The robot in a construction kit wears a bright green triangle on its chest, point down, which should stand out against a torso 30 mm wide. It is held by one M4 screw on a spacer 8 mm across and 3 mm long; from that screw's axis, heads 6 mm across and 2 mm high stand on the torso in a row 10 mm higher, at 0 and 10 mm to each side, and in a pair 20 mm lower, 10 mm to each side. Children turn and press it with their fingers, so it must have no sharp points; the yearly need is 30,000.

A flat triangle 38 mm wide and about 35 mm high overhangs the torso by 4 mm on each side, so it reads as a shape of its own. All three corners have a 6.5 mm radius, which answers the call for no sharp points.

Six 4.2 mm holes stand in rows of three, two and one at 12.5 mm. The middle one of the top row takes the screw. The upper edge is 6.5 mm above it and stops 0.5 mm short of the heads in the row above. The lower part passes over the edges of the two lower heads with 1 mm of air, thanks to the spacer.

It is 0.75 mm steel DC01, pierced and blanked. Tumbling takes off the burr, which also helps the green paint to hold at the edges.

CAD program (CadQuery, mm):

```python
"""Chest plate."""

from math import cos, radians, tan
import cadquery as cq

HOLE = 4.2
T = 0.75  # every sheet piece, gauge
CHEST_PITCH, CHEST_R = 12.5, 6.5


def row(count, pitch, first=0):
    return [first + k * pitch for k in range(count)]


CHEST_ROW, CHEST_X = CHEST_PITCH * cos(radians(30)), CHEST_PITCH + CHEST_R / tan(radians(30))
CHEST_CORNERS = [(0, -2 * CHEST_ROW - 2 * CHEST_R), (CHEST_X, CHEST_R), (-CHEST_X, CHEST_R)]
CHEST_HOLES = [(x, -k * CHEST_ROW) for k in range(3) for x in row(3 - k, CHEST_PITCH, (k - 2) * CHEST_PITCH / 2)]

result = (
    cq.Workplane("XY")
    .polyline(CHEST_CORNERS)
    .close()
    .extrude(T)
    .edges("|Z")
    .fillet(CHEST_R)
    .faces(">Z")
    .workplane(origin=(0, 0, T))
    .pushPoints(CHEST_HOLES)
    .hole(HOLE)
)
```
